Oil runs over an adjustable weir in the side of an EDM tank into a box that also houses the tank door's lift. A partition must keep this oil off the lift and lead it to a return window.

Datum: the tank wall's outer face, the inside of the box's back wall, and the box's floor.
- Window in the tank wall: 38 mm high from the floor, 9 to 140 mm from the back wall.
- The weir's guides reach 246 mm forward of the back wall. From 254 mm forward the floor is cut away for the door.
- The weir's hood stands 63 mm out from the tank wall. Its lower edge is at 219 mm when the weir is highest.
- The arm that carries the hood comes down to 244 mm and crosses above the partition.
- The box's posts begin 98 mm out.
- The box's floor and back wall meet in an inside bend of 3 mm radius.
- Up to 100 l/min of mineral oil.
- 50 a year.

Tank wall, back wall and floor already enclose two sides and the bottom of the space under the weir. Only a front and an outer side are missing, so the chute is a single angle of 1.9 mm DC01, laser-cut, bent once and welded in.

The front leg stands 251 mm from the back wall. Only 8 mm is available there, and the sheet has 3 mm to the weir's guide and 3 mm to the cut-out in the floor.

The outer leg stands 83 mm out, 18 mm clear of the hood and 15 mm clear of the posts.

The height of 229 mm is set by the weir's two end positions. At the top, the hood still dips 10 mm into the chute, so oil cannot fall outside. At the bottom, the hood's arm passes 15 mm above the edge.

A 2 mm bevel on the lower rear corner makes room for the bend in the box. Powder coating follows welding.

The model, in build123d:

```python
"""Overflow chute, in the machine's coordinates: the tank wall's outer face is at x = -567, the inside of the box's back wall at y = 881.96 and the
box's floor at z = 671.04. Outward is -X, forward is -Y."""

from build123d import *

SKIN = 1.9  # the chute's sheet, 14 gauge
PLATE = 3.04  # tank and box, 11 gauge
TANK_HALF = 567
TANK_Y = (104, 885)
BOX_Z = (668, 1215)
BOX_FLOOR = BOX_Z[0] + PLATE
WEIR_Y = (648, 818)
WEIR_Z = (890, 1100)
CHUTE_CORNER, CHUTE_TOP = (-650, WEIR_Y[0] - 17), WEIR_Z[0] + 10
X, Y, Z = Vector(1, 0, 0), Vector(0, 1, 0), Vector(0, 0, 1)
CUT = Mode.SUBTRACT


def about(half, middle=0):
    return middle - half, middle + half


def extent(span):
    return span[1] - span[0]


def across(axis, at):
    """The sketch plane square to an axis; it is drawn on in (y, z), (x, z) or (x, y)."""
    return Plane.YZ.offset(at) if axis == X else Plane.XZ.offset(-at) if axis == Y else Plane.XY.offset(at)


def outline(plane, corners):
    with BuildSketch(plane) as sketch:
        Polygon(*[c[:2] for c in corners], align=None)
        for u, v, r in (c for c in corners if len(c) > 2 and c[2]):
            fillet(sketch.vertices().sort_by_distance((u, v, 0))[0], r)
    return sketch.sketch


def prism(axis, corners, span, mode=Mode.ADD):
    """An outline of corners (u, v) or (u, v, radius), extruded along an axis."""
    extrude(outline(across(axis, min(span)), corners), abs(extent(span)), dir=axis, mode=mode)


def folded(axis, line, span, t=SKIN, r=0):
    """Sheet bent along an axis. The line follows the face that is outside at the first bend; the inner radius is r, or the thickness in whole mm."""
    points, r = [Vector(*c) for c in line], r or round(t)
    ways = [(b - a).normalized() for a, b in zip(points, points[1:])]
    turns = [1 if a.cross(b).Z > 0 else -1 for a, b in zip(ways, ways[1:])]
    normals = [Z.cross(w) * turns[0] for w in ways]
    shifts = [normals[0], *[(a + b) / (1 + a.dot(b)) for a, b in zip(normals, normals[1:])], normals[-1]]
    radii = [(0, 0), *[(r + t, r) if turn == turns[0] else (r, r + t) for turn in turns], (0, 0)]
    near = [(p.X, p.Y, rr[0]) for p, rr in zip(points, radii)]
    far = [(p.X + s.X * t, p.Y + s.Y * t, rr[1]) for p, s, rr in zip(points, shifts, radii)]
    prism(axis, near + far[::-1], span)


(x, front), back = CHUTE_CORNER, TANK_Y[1] - PLATE
with BuildPart() as p:
    folded(Z, [(-TANK_HALF, front), (x, front), (x, back)], (BOX_FLOOR, CHUTE_TOP))
    prism(X, [(back - 2, BOX_FLOOR), (back, BOX_FLOOR), (back, BOX_FLOOR + 2)], about(2 * SKIN, x), CUT)

result = p.part
```
